The left side cover of a bench robot is a bent skin of 1.52 mm 5052 aluminium, open at the top. This part closes it against dust and drips.

Datum: the skin's inside rear corner at its top edge; x forward, y inward, z up.
- The skin's inside face runs through (0, 9.3), (0, 0), (98.8, 0), (202.1, 29.6) and (207.0, 81.1), with corner radii of 2, 580 and 2 mm.
- A column plate stands under the opening from y 73.5 to 81.5, its top at z −4. Cover the gap to it, but stay off it: the cover comes off for service.
- Beyond y 81.5 a spool is lifted out.
- Behind the skin, from x −1.5 back and from y 10 inward, lies the flat top of a rear cover, at z −11. That cover comes off to the rear.
- Two lamp lenses, 5 mm wide, stand upright at y 43 and 63, from x 193.5 to 206.5 and z −14 to +1.5. They are glued in after painting.
- Wiped with 70 % ethanol; no load but a wiping hand.
- 150 a year.

The cap has to close the top without a ledge that holds liquid, so it lies inside the skin, flush with its top edge, and is welded all along it. The same 5052 sheet, 1.52 mm thick, welds evenly to the skin. It is a laser-cut blank with one fold, powder-coated together with the cover after welding. A wiping hand passes its free edges, and laser-cut edges left square would be sharp, so they are broken by 0.3 mm before coating. The notches stay square, as lenses and glue fill them.

Its outline follows the skin's inside face, at the rear as far as the end of the skin's short flange. The free inner edge is straight at y 81.1, so it roofs the column plate and stays out of the spool's way. Its underside passes 2.5 mm above the plate, and the cover can be pulled off sideways.

A cap that ends at x 0 leaves a slot above the rear cover's top, 9.5 mm high and 64 mm long, and what runs off that edge falls inside. So from y 10 inward the cap runs on to x −8, and that edge is folded down to z −10. Drips land on the rear cover, at least 5 mm behind its front edge. The lip passes 1 mm above that cover, so either cover comes off without the other. The weld also fills the 0.7 mm between the overhang and the end of the skin's flange. The fold's outer end stays open to the side, 5 mm wide.

The lenses sit in two notches, open to the front and ending at x 193.5. Each is 5.5 mm wide for a 5 mm lens, which leaves room for paint and glue.

CAD program (CadQuery, mm):

```python
"""Left cap. The origin is the robot's own, on the bench; the brief's datum lies at (-302.48, -136.98, 594), with its axes the same way."""

from itertools import pairwise
from math import radians, tan
import cadquery as cq

SKIN = 1.52
BEND_R = 2
CUT_EDGE = 0.3  # break of the free edges
COVER_X, COVER_Y, COVER_Z = (-304, -99), 138.5, (11, 594)
COVER_KNEE, COVER_TURN, COVER_R, COVER_LIP = -203.5, 16, 580, (-94, 56)
LENS_Y, LENS_X, LENS_W, LENS_Z = (-94, -74), -109, 5, 580
BACK_Y = 127
OVERHANG, DROP = 8, 10  # the rear edge runs out over the rear cover, and folds down to 1 above its top


def cover_y(x):
    """Half width of the column over the straight front part of the side covers."""
    return COVER_Y - (x - COVER_KNEE) * tan(radians(COVER_TURN))


def inside_of(line, t):
    """Corners of the inner face of a bent sheet whose metal lies left of the line."""
    points = [cq.Vector(*p) for p in line]
    runs = [(b - a).normalized() for a, b in pairwise(points)]
    normals = [cq.Vector(-d.y, d.x) for d in runs]
    return [
        p + (a + b) * (t / (1 + a.dot(b)))
        for p, a, b in zip(points, normals[:1] + normals, normals + normals[-1:])
    ]


COVER_LINE = [(COVER_X[0], -BACK_Y - 0.7), (COVER_X[0], -COVER_Y), (COVER_KNEE, -COVER_Y),
              (COVER_X[1], -cover_y(COVER_X[1])), (COVER_LIP[0], -COVER_LIP[1])]


def side_cap():
    inside = [(v.x, v.y) for v in inside_of(COVER_LINE, SKIN)]
    cap = (
        cq.Workplane("XY", origin=(0, 0, COVER_Z[1]))
        .polyline(inside[1:] + [(inside[0][0], inside[-1][1])])
        .close()
        .extrude(-SKIN)
    )
    for (x, y), radius in zip(inside[1:4], (BEND_R, COVER_R, BEND_R)):
        corner = cq.selectors.NearestToPointSelector((x, y, COVER_Z[1] - SKIN / 2))
        cap = cap.edges("|Z").edges(corner).fillet(radius)
    rear, inner = inside[0][0], inside[-1][1]
    lip = (
        cq.Workplane("XZ", origin=(rear, inner, COVER_Z[1]))
        .polyline([(0, 0), (-OVERHANG, 0), (-OVERHANG, -DROP), (SKIN - OVERHANG, -DROP),
                   (SKIN - OVERHANG, -SKIN), (0, -SKIN)])
        .close()
        .extrude(inner + BACK_Y)
    )
    for x, z, radius in ((-OVERHANG, 0, BEND_R + SKIN), (SKIN - OVERHANG, -SKIN, BEND_R)):
        corner = cq.selectors.NearestToPointSelector((rear + x, (inner - BACK_Y) / 2, COVER_Z[1] + z))
        lip = lip.edges("|Y").edges(corner).fillet(radius)
    # Broken before they are joined, so that the welded seam stays square
    cap = cap.faces(">Y").edges("|X").chamfer(CUT_EDGE)
    lip = lip.faces("|Y or <Z").edges("not >X").chamfer(CUT_EDGE)
    return cap.union(lip)


result = side_cap()

for y in LENS_Y:
    slot = cq.Workplane("XY", origin=(LENS_X, y - LENS_W / 2 - 0.05, LENS_Z)).box(
        -90 - LENS_X, LENS_W + 0.5, 20, centered=False
    )
    result = result.cut(slot)
```
